In the inlet of a small turbo pump a fixed post centres the top of the rotor by magnets. This part holds the post on the pump's axis and lets the gas past. Heights are measured down from the ledge in the inlet flange.

- Flange: stainless steel, bore 70.5 mm below the ledge, 66 mm above it. The part enters from below.
- A spring ring, 66 to 70 mm in diameter, pushes up on the part with 110 N, at 5.5 mm.
- Post: 5.98 mm in diameter, drawn up by a nut 8 mm across flats that rests level with the ledge. A pack of disc springs round the post needs a seat at 7.8 mm.
- Rotor: its hub ends at 6.5 mm, with a central opening of 15 mm.
- The magnets pull the post down with 27 N.
- High vacuum, baked to 100 °C. 300 a year.

The part must be stiff and true but nearly transparent to gas. A rim and a hub of 18 mm are joined by three spokes, each 3 mm wide and 5.5 mm tall. About 85 % of the 66 mm opening stays free. With 9 N per spoke at 24 mm, taken as a cantilever, the stress is 9 × 24/15 = 14 MPa.

I turn it from 6061 aluminium and mill the windows, with 3.5 mm corners for an ordinary cutter. Rim and 6 mm bore are turned in one chucking, because any error between them moves the rotor's axis.

The rim is 0.08 mm larger than its seat and is pressed in. Aluminium expands more than the stainless flange, so baking tightens the fit. A boss of 11 mm reaches down to the spring seat at 7.8 mm, with 2 mm of air to the turning hub. The part stays bare and is cleaned for vacuum.

The model, in OpenSCAD:

```openscad
// Bearing star. Z points up from the joint between the pump's base and housing;
// the ledge in the inlet flange is at z = 123.

$fn = 192;

RING_R = 33;
LEDGE_Z = 123;
TIGHT = 0.04;
MAGNET_Z = 103.5;
MAGNET_T = 3;
FIXED_R = 3;
SPRING_PACK = 2.7;
STAR_Z = 117.5;
STAR_R = 35.25;
STAR_HUB = 9;
SPOKE = 3;
STAR_CORNER = 3.5;
MAGNET_TOP = MAGNET_Z + 3 * MAGNET_T;
CHAMFER = 0.5;
eps = 0.01;

BEARING_STAR = [
    [FIXED_R, MAGNET_TOP + SPRING_PACK],
    [5.5, MAGNET_TOP + SPRING_PACK],
    [5.5, STAR_Z],
    [STAR_R + TIGHT, STAR_Z],
    [STAR_R + TIGHT, LEDGE_Z - CHAMFER],
    [STAR_R + TIGHT - CHAMFER, LEDGE_Z],
    [FIXED_R, LEDGE_Z]
];

// The three openings between the spokes, with rounded corners
module star_windows() {
    offset(r = STAR_CORNER)
        offset(delta = -STAR_CORNER)
            difference() {
                circle(RING_R);
                circle(STAR_HUB);
                for (a = [60, 180, 300])
                    rotate(a)
                        translate([0, -SPOKE / 2])
                            square([2 * RING_R, SPOKE]);
            }
}

difference() {
    rotate_extrude()
        polygon(BEARING_STAR);
    translate([0, 0, STAR_Z - eps])
        linear_extrude(LEDGE_Z - STAR_Z + 2 * eps)
            star_windows();
}
```
